Hands and clothing must be kept out of the moving hip drive on each flank of a tilt table. Taking the 12 mm handwheel shaft as the origin, with distances toward the head first and upward second, the deck's underside lies at 49 mm up, an M6 fixing at (466, -49), the 66 mm high drive runs from (230, -59) to (537, -127), and a hinge screw with a 34 mm head stands at (625, 21); across the table there is room between the drive's screw heads at 296.4 mm from the middle and the handwheel at 306 mm. The drive swings a lever by 20 degrees about that hinge screw, forward and up; at rest the lever's lower arm fills the space from (521, -225) to (731, -185). A 35 mm wide rim strip, screwed under the deck, will close the front and the lower edge toward the frame, the latter only as far as 398 mm from the shaft; the loads are knocks and daily wiping, and 80 pieces a year are needed, one for each side.

A moulded shell would look softer, but 80 pieces a year don't pay for a mould. A flat sheet does the job, because the room across is under 10 mm and the rim strip gives the edge its stiffness. I use 1.5 mm mild steel, laser cut and painted, which the strip can be welded to.

The outline is about 800 mm long and 310 mm high. It has a 72 mm radius at the front and 42 mm at the lower front corner, both gentle enough to roll the strip to. The lower edge runs level at 260 mm below the shaft, to cover the drive's lever as well as the drive. An edge close under the drive would leave the lever's arm hanging 75 to 90 mm below it, and as the arm swings up, the gap of about 40 mm between them would shut at its front end and could crush fingers. At its lowest the swinging arm reaches 231 mm below the shaft, 29 mm above the edge. The rear edge stands 735 mm from the shaft, 4 mm past the back of the arm. Its upper corner is rounded to 20 mm and stays 28 mm clear of the table's padded back, which comes down as the lever swings. The strip ends 398 mm from the shaft, so I ask its designer to roll it to this lower edge and carry it on to 729 mm, beneath the lever, where it clears the arm by 28 mm. Without that, a hand can still reach the lever from below. Round the hinge the sheet is cut away 25 mm from the axis, which clears the screw's head by 8 mm.

The shaft passes a 16 mm hole with 2 mm to spare all round, and the fixing has 6.6 mm. With no bend in it, the same blank turned over serves the other side.

CAD program (OpenSCAD, mm):

```openscad
// Side cover.

$fn = 96;

HANDWHEEL = [140, 399];
SHAFT_D = 12;
DECK_Z = 448;
COVER_T = 1.5;
COVER_SCREW = [606, 350];
// keel and heel lie below the hip lever's whole swing
COVER_NOSE = [-35, DECK_Z, 72];
COVER_KEEL = [295, 139, 42];
COVER_HEEL = [875, 139];
HIP = [765, 420];
ARC_STEPS = 48;

function unit(v) = v / norm(v);

function less(a, b) = [a[0] - b[0], a[1] - b[1]];

// Points of the arc of radius r that rounds the corner at point.
function rounded(before, point, after, r) =
    let (
        a = unit(before - point),
        b = unit(after - point),
        half = acos(a * b) / 2,
        centre = point + unit(a + b) * r / sin(half),
        start = point + a * r / tan(half) - centre,
        from = atan2(start[1], start[0]),
        sweep = -sign(cross(a, b)) * (180 - 2 * half)
    )
    [for (i = [0 : ARC_STEPS])
        let (t = from + sweep * i / ARC_STEPS)
        centre + r * [cos(t), sin(t)]];

// A polygon through [u, v, radius] corners.
module outline(corners) {
    n = len(corners);
    points = [for (c = corners) [c[0], c[1]]];
    polygon([for (k = [0 : n - 1])
        each rounded(points[(k + n - 1) % n], points[k], points[(k + 1) % n], corners[k][2])]);
}

// Round holes in a (y, z) profile.
module cross_holes(d, places) {
    for (p = places)
        translate(p) circle(d = d);
}

// A plate that stands along the table, about x = 0.
module plate(t) {
    rotate([90, 0, 90])
        linear_extrude(height = t, center = true)
            children();
}

corners = [
    COVER_NOSE,
    COVER_KEEL,
    [COVER_HEEL[0], COVER_HEEL[1], 6],
    [COVER_HEEL[0], HIP[1] - 26, 20],
    [HIP[0] - 25, HIP[1] - 26, 22],
    [HIP[0] - 25, DECK_Z, 3]
];

plate(COVER_T)
    difference() {
        outline([for (c = corners) [each less(c, HANDWHEEL), c[2]]]);
        cross_holes(SHAFT_D + 4, [[0, 0]]);
        cross_holes(6.6, [less(COVER_SCREW, HANDWHEEL)]);
    }
```
